The swing handle of a cabinet door sits in a cut-out and has to be clamped from behind. Datum: the handle's centre and the door's outer face.

- The door is 1.21 mm steel sheet; the cut-out is 24 wide.
- The handle's body fills the cut-out and ends 10 mm behind the outer face. Its front flange bears on the door.
- Two tapped M4 holes, 9 deep, open in the back of the body, 10 above and below centre. Screws are 10 long.
- Behind the body, the spindle's boss begins 30 above centre and the key's plug 25 below.
- The handle may be pulled with 200 N.
- The clamp must grip the door sheet, not merely the handle's body.

Indoor use, 1,000 a year.

To squeeze the door between itself and the handle's flange, the clamp must not touch the handle's body. I make it a small bridge: two legs stand on the sheet, and the web passes 0.5 mm behind the body.

The legs are 26.4 mm apart inside, so they straddle the 24 mm cut-out. The bridge is 44 mm long, ending 22 from the centre, which clears the key's plug by 3 mm. Two 4.5 mm holes take the screws, which still reach about 7 mm into the body.

It is laser-cut from 2.28 mm S235 steel, folded, tumbled and zinc plated. A pull of 200 N over 28.7 mm between the legs gives 1.4 N m; with both holes taken out, the web has 30 mm³ and sees 47 MPa. The screws' own tension adds to this, so their tightening torque must be limited and set by test.

The part in OpenSCAD (millimetres):

```openscad
/*
Handle clamp. A bridge that stands on the door and clear of the handle's body, so that its screws squeeze the door.

The origin is on the handle's centre line, at the web's inner face, 10.5 behind the door's outer face; +Z points into the cabinet.
*/

$fn = 96;

SKIN = 1.21;
HEAVY = 2.28;
CLEARANCE = 4.5; // M4
SEAT_DEPTH = 10;
CLAMP_W = 31;
CLAMP_L = 44;
CLAMP_DEPTH = SEAT_DEPTH + 0.5;
CLAMP_SCREW_PITCH = 20;

leg = SKIN - CLAMP_DEPTH;
eps = 0.01;

// Upright profile with its two top corners rounded
module arch(width, bottom, top, r) {
    hull() {
        translate([-width / 2, bottom])
            square([width, top - r - bottom]);
        for (side = [-1, 1])
            translate([side * (width / 2 - r), top - r])
                circle(r = r);
    }
}

module inside() {
    arch(CLAMP_W - 2 * HEAVY, leg - eps, 0, HEAVY);
}

difference() {
    rotate([90, 0, 0])
        linear_extrude(height = CLAMP_L, center = true)
            difference() {
                arch(CLAMP_W, leg, HEAVY, 2 * HEAVY);
                inside();
            }

    for (side = [-1, 1])
        translate([0, side * CLAMP_SCREW_PITCH / 2, -eps])
            cylinder(d = CLEARANCE, h = HEAVY + 2 * eps);
}
```
